Voltage transformers ride on a truck in the last panel of a 12 kV lineup, and this door closes their compartment. The truck is cranked in and out with the door shut, and its position is checked through glass.

In mm from panel centre (x), frame front (y) and floor (z): hinge axis x −390, y −43, hinges at z 880, 1,172 and 1,464, each with two M6 screws at x −370, 23 above and below. Quarter-turn fasteners, body 19.6, cross bar 19, sit at x 360 at the same heights. The crank port, 40 across, is at x 0, z 848. The pane, 310 × 145, is centred on z 1,166. Trolley keyholes below need z 764 and under; another door starts at 1,603. The compartment's deck has its top at z 785, and its front edge, at y 0, is rounded to 5 mm. No 1 mm wire may enter (IP4X). Panels repeat every 800.

An arc may reach 7 kPa before the roof opens: 7 × 0.67 × 0.8 = 3.8 kN on the door. Dry room, 200 a year.

Arc pressure sets the build: 3.8 kN over three hinges and three fasteners is about 0.6 kN each. The door is a pan of 2.5 mm steel DC01, 780 × 800 mm, with rims 35 mm deep that stiffen it against bulging. Sheet and glass still need an arc test.

Both upright rims turn inward again, by 26 mm on the hinge side but only 18 mm on the lock side. There the return ends at x 372, clear of the fastener bars, which reach x 369.5. A 26 mm return would stop a fastener from going in with its bar across.

The window is cut 280 × 115 mm, so the pane overlaps it by 15 mm all round and can't be pushed out through it. A 40.4 mm hole takes the crank port. The hinge edge is notched for the leaves that reach in to the frame. M6 threads for the hinges are drawn into collars and get four turns. The pan is punched, folded, welded at its corners and powder coated.

The bottom edge is at z 770, where it laps the deck by 15 mm and stays 6 mm above the keyholes. Level with the deck's top, at z 785, it would leave a slit of √50 − 5 = 2.1 mm at the rounded edge, which lets in a 1 mm wire and where an arc would blow hot gas at the operator. At the four corners the rims stop 3 mm short of each other both ways, which would leave openings of 4.2 mm. A 35 mm length of 5 mm square steel bar is welded into each and ground flush before coating.

The frame's front posts are rounded to 5 mm too. Beside each post, the deck's front below and the instrument box's front above leave a groove that takes a 2 mm wire in behind the door's rim. The frame's designer is asked to fill these four grooves with sealant, from z 770 to 785 and from 1,555 to 1,570. Without that, a 1 mm wire still gets in.

CAD program (CadQuery, mm):

```python
"""Transformer door."""

import cadquery as cq

FRAME_T = 2.5
COLLAR = 1.5
DOOR_HALF, DOOR_Y = 390, -35
DOOR_LIPS = (26, 18)  # returns on the hinge side and on the lock side
DOORS = {"truck": (770, 1570, (880, 1172, 1464))}  # the bottom edge laps the deck by 15
HINGE_X = -390
HINGE_NOTCH = (48, 26)
HINGE_SCREWS = {"door": [(20, -23), (20, 23)]}  # from the hinge's axis
LOCK_X = 360
WINDOW, WINDOW_Z = (280, 115), 1166
SCREW_Z = 848


def door_pan(name):
    """Folded sheet: the inside radius of each bend is one thickness."""
    bottom, top, heights = DOORS[name]
    edge = 2 * FRAME_T + 0.5
    width, depth, height = 2 * DOOR_HALF, -DOOR_Y, top - bottom

    # front with the two sides and their lips
    side_height = height - 2 * edge
    plan = cq.Workplane("XY", origin=(0, DOOR_Y / 2, bottom + edge))
    inside = (
        plan.rect(width - 2 * FRAME_T, depth - 2 * FRAME_T)
        .extrude(side_height)
        .edges("|Z")
        .fillet(FRAME_T)
    )
    opening = cq.Workplane("XY", origin=(DOOR_LIPS[0] - DOOR_HALF, -FRAME_T, bottom + edge)).box(
        width - sum(DOOR_LIPS), FRAME_T, side_height, centered=False
    )
    sides = (
        plan.rect(width, depth)
        .extrude(side_height)
        .edges("|Z")
        .fillet(2 * FRAME_T)
        .cut(inside)
        .cut(opening)
    )

    # front with the top and the bottom
    end_width = width - 2 * edge
    inside = (
        cq.Workplane("XY", origin=(edge - DOOR_HALF, DOOR_Y + FRAME_T, bottom + FRAME_T))
        .box(end_width, depth - FRAME_T, height - 2 * FRAME_T, centered=False)
        .edges("|X and <Y")
        .fillet(FRAME_T)
    )
    ends = (
        cq.Workplane("XY", origin=(edge - DOOR_HALF, DOOR_Y, bottom))
        .box(end_width, depth, height, centered=False)
        .edges("|X and <Y")
        .fillet(2 * FRAME_T)
        .cut(inside)
    )

    # a piece of 5 mm square bar, welded into each corner and ground flush, closes the gap between the rims
    flush = (
        cq.Workplane("XY", origin=(-DOOR_HALF, DOOR_Y, bottom))
        .box(width, depth, height, centered=False)
        .faces("<Y")
        .edges()
        .fillet(2 * FRAME_T)
    )
    corners = (
        cq.Workplane("XZ", origin=(0, 0, (bottom + top) / 2))
        .rect(width - edge, height - edge, forConstruction=True)
        .vertices()
        .rect(edge, edge)
        .extrude(depth)
        .intersect(flush)
    )

    # hinge notches, which also take the whole lip away
    hinges = [(HINGE_X, z) for z in heights]
    notches = cq.Workplane("XZ").pushPoints(hinges).rect(*HINGE_NOTCH).extrude(depth)
    lip_notches = (
        cq.Workplane("XZ").pushPoints(hinges).rect(2 * DOOR_LIPS[0], HINGE_NOTCH[1]).extrude(FRAME_T)
    )

    # collars drawn out of the sheet lengthen the threads of the hinge screws
    screws = [(HINGE_X + u, z + v) for z in heights for u, v in HINGE_SCREWS["door"]]
    collars = (
        cq.Workplane("XZ", origin=(0, DOOR_Y + FRAME_T, 0))
        .pushPoints(screws)
        .circle((6 + FRAME_T) / 2)
        .extrude(-COLLAR)
    )
    threads = (
        cq.Workplane("XZ", origin=(0, DOOR_Y, 0))
        .pushPoints(screws)
        .circle(6 / 2)
        .extrude(-(FRAME_T + COLLAR))
    )

    locks = (
        cq.Workplane("XZ").pushPoints([(LOCK_X, z) for z in heights]).circle(20.5 / 2).extrude(depth)
    )

    return (
        sides.union(ends)
        .union(corners)
        .cut(notches)
        .cut(lip_notches)
        .union(collars)
        .cut(threads)
        .cut(locks)
    )


window = (
    cq.Workplane("XZ")
    .center(0, WINDOW_Z)
    .rect(*WINDOW)
    .extrude(-DOOR_Y)
    .edges("|Y")
    .fillet(6)
)
screw_hole = cq.Workplane("XZ").center(0, SCREW_Z).circle(40.4 / 2).extrude(-DOOR_Y)

result = door_pan("truck").cut(window).cut(screw_hole)
```
